- A wheel-carrying rocker plate swings 3 degrees each way on a robot's frame. This part is its axle, and turns with the rocker.
- Stack along the axis, from the rocker's outer face (0): rocker plate 0 to 15 mm, spacer to 25, ball bearing to 39, spacer to 49, ball bearing to 63. All bores fit a 20 mm shaft.
- A standard M20 x 1 locknut, 6 mm thick, follows at 63 and must clamp the whole stack.
- Outside the rocker, a fixed guard stands 7 mm from its face.
- Load: 2 kN across the axis in the rocker's mid-plane, and 4 kN when a wheel hits a floor lip.
- It must be held still with a spanner while the nut is tightened.
- Indoors, dry; 600 a year.

The rocker hangs outside both bearings, so bending decides the pin. From the rocker's mid-plane to the middle of the nearer bearing is 32 - 7.5 = 24.5 mm. At 4 kN that makes 98 Nm, and a solid 20 mm section (785 mm³) sees 125 MPa. C45 carries this without hardening, and bar stock turns in one setting.

The shank is 72 mm long: 63 for the stack, 6 for the nut and 3 to spare. The M20 x 1 thread starts 1 mm inside the stack, so the nut clamps before it runs out of thread. It lies beyond the loaded section.

The head is 28 mm across and only 4 mm high, to clear the guard. Two flats, 24 mm apart, take the spanner. The tip has a 0.8 mm chamfer to enter the bearings, and the steel is blackened.

CAD program (FreeCAD, mm):

```python
"""Pivot pin. z = 0 is the rocker's outer face, under the head; the stack runs toward -z."""

import FreeCAD as App
import Part
from FreeCAD import Vector

PLATE_T = 15  # rocker plate
PIVOT_BEARING, SPACER_L = (20, 47, 14), 10  # 6204-2RS
PIVOT_STACK = PLATE_T + 2 * SPACER_L + 2 * PIVOT_BEARING[2]
PIVOT_PIN_L, PIVOT_HEAD_D, PIVOT_HEAD_H, PIVOT_FLATS = PIVOT_STACK + 9, 28, 4, 24
SIDES = (-1, 1)


def block(x, y, z):
    return Part.makeBox(abs(x[1] - x[0]), abs(y[1] - y[0]), abs(z[1] - z[0]), Vector(min(x), min(y), min(z)))


def turned(*profile):
    """Revolves the corners (diameter, z) about z."""
    points = [Vector(0, d / 2, z) for d, z in profile]
    face = Part.Face(Part.makePolygon(points + points[:1]))
    return face.revolve(Vector(0, 0, 0), Vector(0, 0, 1), 360)


d, tip = PIVOT_BEARING[0], -PIVOT_PIN_L
pin = turned((0, tip), (d - 1.6, tip), (d, tip + 0.8), (d, 0), (PIVOT_HEAD_D, 0), (PIVOT_HEAD_D, PIVOT_HEAD_H - 0.5), (PIVOT_HEAD_D - 1, PIVOT_HEAD_H), (0, PIVOT_HEAD_H))
for s in SIDES:
    pin = pin.cut(block((-12, 12), (s * PIVOT_FLATS / 2, s * PIVOT_HEAD_D), (0, PIVOT_HEAD_H)))

result = pin
Part.show(result)
```
